Oil reaches each head of a hydraulic cylinder by a steel tube that runs alongside. Design the piece that turns the oil from the tube into the head. There are two to a cylinder, 240 a year in all.

Datum: the centre of the port on the head's flat side.

- The port is an 8 mm way, square to the face. A 10 x 2 O-ring is to seal round it.
- Four M6 threads, 12 mm deep, surround it, 17 mm to each side across the cylinder and 16 mm each way along it.
- The tube's axis is parallel to the face and 13.5 mm off it.
- The tube's coupling has an M16 x 1.5 stud, 12 mm long, and a 22 mm hexagon. It seats 24 mm from the port, measured along the cylinder.
- Pressure: up to 315 bar when the cylinder is locked.
- It must come off with a hexagon key.

This is an elbow with one flange face, and two drillings that cross make it. It is milled from C45, 48 mm square and 28 mm thick.

The tube port enters from one edge, and an 8 mm way from the head meets it in the middle. Neither hole breaks out elsewhere, so no plug is needed. With the tube 13.5 mm off the face, 28 mm of thickness leaves 6.5 mm of steel outside the M16 thread and 5.5 mm toward the head.

The O-ring lies in a recess of 13.8 mm, 1.5 mm deep. The recess is slightly tight, so it grips the ring while the block is turned over for fitting. At 315 bar the oil pushes the block off with 4.7 kN, or 1.2 kN a screw.

The screw heads are sunk 8 mm. M6 x 30 screws then pass through 20 mm of block and hold 10 mm in the head.

The part in CadQuery (millimetres):

```python
"""Port block."""

import math
import cadquery as cq

DRILL_ANGLE = 140
FINE = 1.5  # pitch of the tube port's thread
CLEAR = {3: 3.4, 4: 4.5, 5: 5.5, 6: 6.6, 10: 11, 12: 13.5}  # ISO 273 medium
HEAD = 85
PORT_BLOCK = 48
PORT_BLOCK_T = 28
PORT_X = 56
PORT_SCREW_Y = 17
PORT_SCREW_Z = 16
OIL_D = 8
TUBE_PORT = 16
STUD_L = 12
PORT_RING, FACE_CORD, FACE_DEEP, RING_GRIP = 10, 2, 1.5, 0.2  # face O-ring; a seat that is turned over at assembly grips it


def port(thread, depth, stud_l=STUD_L, pitch=FINE):
    """A tapped hole down from the origin of XZ, ending in the drill's point."""
    r = (thread - pitch) / 2
    thread_depth = stud_l + 2.5
    point = r / math.tan(math.radians(DRILL_ANGLE / 2))
    return (
        cq.Workplane("XZ")
        .polyline([
            (0, 0),
            (thread / 2, 0),
            (thread / 2, -thread_depth),
            (r, -thread_depth),
            (r, -depth),
            (0, -depth - point),
        ])
        .close()
        .revolve(360, (0, 0), (0, 1))
    )


block = (
    cq.Workplane("YZ")
    .rect(PORT_BLOCK, PORT_BLOCK)
    .extrude(PORT_BLOCK_T)
    # screw holes
    .faces(">X").workplane()
    .rect(2 * PORT_SCREW_Y, 2 * PORT_SCREW_Z, forConstruction=True)
    .vertices()
    .cboreHole(CLEAR[6], 11, 8)
    # oil hole in its O-ring seat
    .faces("<X").workplane(origin=(0, 0, 0))
    .cboreHole(OIL_D, PORT_RING + 2 * FACE_CORD - RING_GRIP, FACE_DEEP, PORT_X - HEAD / 2)
    # tube port
    .cut(port(TUBE_PORT, (PORT_BLOCK + OIL_D) / 2 + 1).translate((PORT_X - HEAD / 2, 0, PORT_BLOCK / 2)))
)

result = block
```
